Two of these frame the open cockpit of a toy vehicle, one each side, and hold up its roof lamps.

- Datum: the lower rear axle; x forward, y up.
- Cross axles, 4.8 mm across with 1.8 mm arms, hold it at (0, 0) and (0, 16). It must grip them, yet slide off by hand.
- A third axle passes freely at (0, 8).
- Other builds put pins at (8, 0), (16, 0) and (24, 0) and an axle at (32, 0). The pins' collars and lips need 6.2 mm wide, 0.8 mm deep recesses on both faces.
- Neighbours on both sides leave 4.1 mm of thickness.
- It carries under 10 g of lamps, and knocks in play.
- It should look like a swept roof line.
- 120,000 a year are needed.

Two keyed axles 16 mm apart stop the piece from swinging, so it starts as an L of two legs, 7.4 mm wide and 3.9 mm thick. On their own, legs this thin would flex when knocked. A quarter-oval band, 3 mm wide, joins the front end to the top, closes the L into a frame and draws the roof line.

The cross holes grip on two opposite arms, 0.08 mm tight. A 1.1 mm slit runs from each into a small window, so that the walls spring and a child can pull the axle. The hole at (0, 8) is a plain 4.9 mm pin hole, which clears the middle axle.

It is injection moulded in ABS. Every hole, slit and window runs through the thickness, so the mould simply opens and needs no slides. Without draft, the outer flanks and the walls of the frame's large opening would drag in the mould, so they lean 0.6° from mid-thickness, which moves each wall 0.02 mm at the faces.

The part in FreeCAD (millimetres):

```python
"""Arch."""

import math
import FreeCAD as App
import Part
from FreeCAD import Vector

M = 8  # module: hole pitch of the usual pin-and-beam system
PLAY = 0.1  # each face stands this far inside its module
DRAFT = 0.6  # degrees that the flanks and the walls of openings lean from mid-thickness
BEAM_W = 7.4
THIN_T = M / 2 - PLAY
HOLE_D = 4.9  # the system's pin hole
SINK_D = 6.2  # its counterbore, for a pin's collar or lip
SINK = 0.8
LEAD = 0.15
CORE_DEPTH = 2.8  # coring between holes
CROSS_D, CROSS_ARM = 4.84, 1.88  # its cross hole
GRIP_D, GRIP_L = 4.72, 1.2  # two opposite arms grip the axle, 0.08 tight, on walls that a slit or a waist lets spring
SLIT = 1.1
ARCH_BAND = 3
Z = Vector(0, 0, 1)


def turned(*profile):
    """A solid of revolution about z, from (radius, z) corners."""
    corners = [Vector(r, 0, z) for r, z in profile]
    return Part.Face(Part.makePolygon(corners + corners[:1])).revolve(Vector(), Z, 360)


def outline(*sides):
    """A closed wire in XY: a side with two points is a line, one with three an arc."""
    edges = []
    for side in sides:
        points = [Vector(x, y, 0) for x, y in side]
        curve = Part.Arc(*points) if len(points) == 3 else Part.LineSegment(*points)
        edges.append(curve.toShape())
    return Part.Wire(edges)


def ruled(stations):
    """A solid with straight flanks through (z, wire) stations."""
    return Part.makeLoft([wire.translated(Z * z) for z, wire in stations], True, True)


def polygon(points, lean=0.0):
    """An anticlockwise polygon, with each side moved in by the lean."""
    points = [Vector(x, y, 0) for x, y in points]
    corners = []
    for i, here in enumerate(points):
        a = (here - points[i - 1]).normalize()
        b = (points[(i + 1) % len(points)] - here).normalize()
        corners.append(here + Z.cross(a + b) * (lean / (1 + a.dot(b))))
    return Part.makePolygon(corners + corners[:1])


def cross(diameter, arm, across=None):
    """A cross section; the arms along y may have another length."""
    a, r, s = arm / 2, diameter / 2, (across or diameter) / 2
    x, y = math.sqrt(r**2 - a**2), math.sqrt(s**2 - a**2)
    return outline(
        [(x, -a), (r, 0), (x, a)],
        [(x, a), (a, a)],
        [(a, a), (a, y)],
        [(a, y), (0, s), (-a, y)],
        [(-a, y), (-a, a)],
        [(-a, a), (-x, a)],
        [(-x, a), (-r, 0), (-x, -a)],
        [(-x, -a), (-a, -a)],
        [(-a, -a), (-a, -y)],
        [(-a, -y), (0, -s), (a, -y)],
        [(a, -y), (a, -a)],
        [(a, -a), (x, -a)],
    )


def pin_hole(seat):
    """The system's pin hole along z, counterbored at +z and at -z."""
    bore, sink, end = HOLE_D / 2, SINK_D / 2, seat + SINK + PLAY
    near = [(bore, seat - LEAD), (bore + LEAD, seat), (sink - 0.06, seat), (sink + 0.02, end), (0, end)]
    far = [(r, -z) for r, z in reversed(near)]
    return turned(*far, *near)


def cross_hole(length):
    """The system's cross hole along z, flared where it is open. Its arms along y grip at the waist."""
    grip, guide, mouth = cross(CROSS_D, CROSS_ARM, GRIP_D), cross(CROSS_D, CROSS_ARM), cross(CROSS_D + 0.3, CROSS_ARM + 0.3)
    reach = length / 2
    stations = [
        (0, grip),
        (GRIP_L / 2, grip),
        (GRIP_L / 2 + 0.5, guide),
        (min(reach * 2 / 3, 2.6), guide),
        (reach + PLAY, mouth),
    ]
    upper, lower = [ruled([(end * z, section) for z, section in stations]) for end in (1, -1)]
    return upper.fuse(lower).removeSplitter()


def relief_slit(thick):
    """A slit from a cross hole toward +x, into a window before the next hole: the hole's two halves spring on the flanks."""
    half = [(0, SLIT / 2), (3.3, SLIT / 2), (2.9, 2.5), (5.1, 2.5), (4.35, SLIT / 2)]
    points = [(x, -y) for x, y in half] + half[::-1]
    reach = thick / 2 + PLAY
    middle, face = polygon(points), polygon(points, -reach * math.tan(math.radians(DRAFT)))
    return ruled([(-reach, face), (0, middle), (reach, face)])


def coring(thick):
    """The four small pockets between two holes of a beam."""
    points = [(-0.55, 1.2), (0.55, 1.2), (1.15, 2.55), (-1.15, 2.55)]
    depth = min(CORE_DEPTH, thick / 2 - 0.6)
    mouth, floor = polygon(points), polygon(points, depth * math.tan(math.radians(2 * DRAFT)))
    pockets = []
    for face in (1, -1):
        pocket = ruled([(face * thick / 2, mouth), (face * (thick / 2 - depth), floor)])
        pockets += [pocket, pocket.rotated(Vector(), Z, 180)]
    return Part.makeCompound(pockets)


# legs from a common hole as (holes, angle); the (leg, hole) that take an axle
LEGS = [(5, 0), (3, 90)]
CROSSES = [(0, 0), (0, 4), (1, 2)]


def on_leg(shape, angle, distance, turn=0):
    """The shape at a distance along the leg with this angle."""
    leg = App.Placement(Vector(), App.Rotation(Z, angle))
    place = App.Placement(Vector(distance, 0, 0), App.Rotation(Z, turn))
    return shape.transformed((leg * place).toMatrix())


def legs_outline(lean=0.0):
    """The outline of the two legs, with each flank moved in by the lean."""
    r = BEAM_W / 2 - lean
    x, y = [(count - 1) * M for count, angle in LEGS]
    d = r * math.sqrt(0.5)
    return outline(
        [(0, -r), (x, -r)],
        [(x, -r), (x + r, 0), (x, r)],
        [(x, r), (r, r)],
        [(r, r), (r, y)],
        [(r, y), (0, y + r), (-r, y)],
        [(-r, y), (-r, 0)],
        [(-r, 0), (-d, -d), (0, -r)],
    )


def bow(lean=0.0):
    """A section of the quarter-oval band, with each flank moved in by the lean."""
    reach, rise = 4 * M + BEAM_W / 2 - PLAY, 2 * M + BEAM_W / 2 - PLAY
    a, b = reach - lean, rise - lean
    c, d = reach - ARCH_BAND + lean, rise - ARCH_BAND + lean
    outer = Part.ArcOfEllipse(Part.Ellipse(Vector(), a, b), 0, math.pi / 2)
    inner = Part.ArcOfEllipse(Part.Ellipse(Vector(), c, d), 0, math.pi / 2)
    return Part.Wire([
        outer.toShape(),
        Part.LineSegment(Vector(0, b, 0), Vector(0, d, 0)).toShape(),
        inner.toShape(),
        Part.LineSegment(Vector(c, 0, 0), Vector(a, 0, 0)).toShape(),
    ])


def beam(legs, crosses, thick):
    half = thick / 2
    lean = half * math.tan(math.radians(DRAFT))
    part = ruled([(-half, legs_outline(lean)), (0, legs_outline()), (half, legs_outline(lean))])
    # widest at mid-thickness, like the legs
    band = ruled([(-half, bow(lean)), (0, bow()), (half, bow(lean))])
    part = part.fuse(band).removeSplitter()

    pin, axle = pin_hole(half - SINK), cross_hole(thick)
    slit, pockets = relief_slit(thick), coring(thick)
    for leg, (count, angle) in enumerate(legs):
        for k in range(bool(leg), count):
            hole = axle if (leg, k) in crosses else pin
            part = part.cut(on_leg(hole, angle, k * M))
    for leg, (count, angle) in enumerate(legs):
        for k in range(count - 1):
            sprung = [far for far in (0, 1) if (leg, k + far) in crosses]
            for far in sprung:
                part = part.cut(on_leg(slit, angle, (k + far) * M, 180 * far))
            if not sprung:
                part = part.cut(on_leg(pockets, angle, (k + 0.5) * M))
    return part.removeSplitter()


result = beam(LEGS, CROSSES, THIN_T)
Part.show(result)
```
